- Closes the rear of a drill chuck, so that chips stay out of the thread and jaws. z = 0 is the rear end of the chuck's body; minus is forward.
- Seat on the body: 15 mm diameter, knurled, z -5 to 0, with a 16 mm shoulder in front.
- A 12 mm hexagon collar, 13.9 mm over its corners, bears on the body at z = 0 and must not touch the cover.
- A sleeve turns in front: 31.5 mm bore, 33.6 mm outside, rear end at z = -2.2. Don't touch it.
- Three jaws slide back at 15° to the axis. Their inner sides lie 9.9 mm from the axis at z = -5 and further out behind. Their ends come to z = -2.2 near 11 mm radius, and to z = -3.3 near the sleeve.
- No working load; fingers, oil and grease touch it.
- 10,000 a year.

The cover carries nothing but has to stay on, resist grease and cost little, so it is injection moulded in acetal. It needs no fastener: the 14.92 mm bore is 0.08 mm tight on the knurled seat and grips over nearly the full 5 mm. That bore also clears the collar's corners.

Disc and hub are both 1.8 mm thick, so they cool evenly. The hub's outer radius of 9.3 mm stays inside the path of the jaws.

The disc is 33.4 mm across, just under the sleeve, and stands 0.4 mm behind it. A lip 1 mm high reaches into the sleeve with 0.3 mm of play all round. Chips must turn two corners to get in, and nothing rubs.

Hub and lip taper by 0.1 mm to leave the mould, and the inner corners have 0.5 mm radii. The outer edge has a 1.2 mm chamfer for the hand.

The model, in FreeCAD:

```python
"""Cover. z = 0 is the outer face; the hub grips the body's knurl, and the lip keeps chips out of the sleeve."""

import FreeCAD as App
import Part
from FreeCAD import Vector

CORNER = 0.5
SEAT_L = 5
SLEEVE_BORE = 31.5
COVER_D, COVER_WALL, COVER_CHAMFER = 33.4, 1.8, 1.2
COVER_BORE, COVER_LIP, COVER_PLAY, COVER_DRAFT = 14.92, 1, 0.3, 0.1

hub, lip, lip_z = COVER_BORE / 2 + COVER_WALL, SLEEVE_BORE / 2 - COVER_PLAY, -COVER_WALL - COVER_LIP
roots = [(hub, -COVER_WALL), (lip - COVER_LIP, -COVER_WALL)]
section = [
    (COVER_BORE / 2, 0), (COVER_BORE / 2, -SEAT_L), (hub - COVER_DRAFT, -SEAT_L), *roots,
    (lip - COVER_LIP + COVER_DRAFT, lip_z), (lip - COVER_DRAFT, lip_z), (lip, -COVER_WALL),
    (COVER_D / 2, -COVER_WALL), (COVER_D / 2, -COVER_CHAMFER), (COVER_D / 2 - COVER_CHAMFER, 0),
]

profile = Part.makePolygon([Vector(x, 0, z) for x, z in section + section[:1]])
cover = Part.Face(profile).revolve(Vector(0, 0, 0), Vector(0, 0, 1), 360)
root_edges = [
    e for e in cover.Edges
    if isinstance(e.Curve, Part.Circle)
    and abs(e.Curve.Center.z + COVER_WALL) < 1e-3
    and e.Curve.Radius < lip - COVER_LIP / 2
]
cover = cover.makeFillet(CORNER, root_edges)

result = cover
Part.show(result)
```
